A 295 kg battery rolls into its truck on six plastic rollers, and each needs a fixed journal that stands out from a 10 mm steel bulkhead. The roller is 30 mm wide and 50 mm in diameter, with a 20.2 mm bore; it must turn freely and must not wander off. The tray starts 6 mm from the bulkhead and runs 25 mm above the roller's axis, so nothing beyond the roller may rise more than 20 mm above that axis. Allow 1,450 N on one roller, centred 18 mm from the bulkhead. The bay is damp and sees some acid. At six per truck, 1,500 are made a year.

A journal, an end stop and a fastening are needed in one small part, so I turn a hollow pin from free-cutting bar. A 20 mm journal, 31 mm long, gives the roller 0.2 mm of play on its diameter and 1 mm lengthwise. A collar of 28 x 4 mm keeps it on and stays below the tray.

An M10 screw through the 11 mm bore clamps the pin's foot to the bulkhead, so nothing has to be welded and a worn roller is changed with one key. The load makes 1,450 x 18 = 26 N m. On the hollow section, with a modulus of 713 mm³, that is 37 MPa. To keep the foot from lifting, the screw must pull with about 8 kN, which is well within reach of an M10.

Small chamfers help the roller on and let the foot sit flat. The pin is zinc-plated against the damp.

The part in CadQuery (millimetres):

```python
"""Roller pin."""

import cadquery as cq

ROLLER_PIN = [(5.5, 0), (9.5, 0), (10, 0.5), (10, 31), (14, 31), (14, 34.5), (13.5, 35), (5.5, 35)]

result = cq.Workplane("XZ").polyline(ROLLER_PIN).close().revolve(360, (0, 0), (0, 1))
```
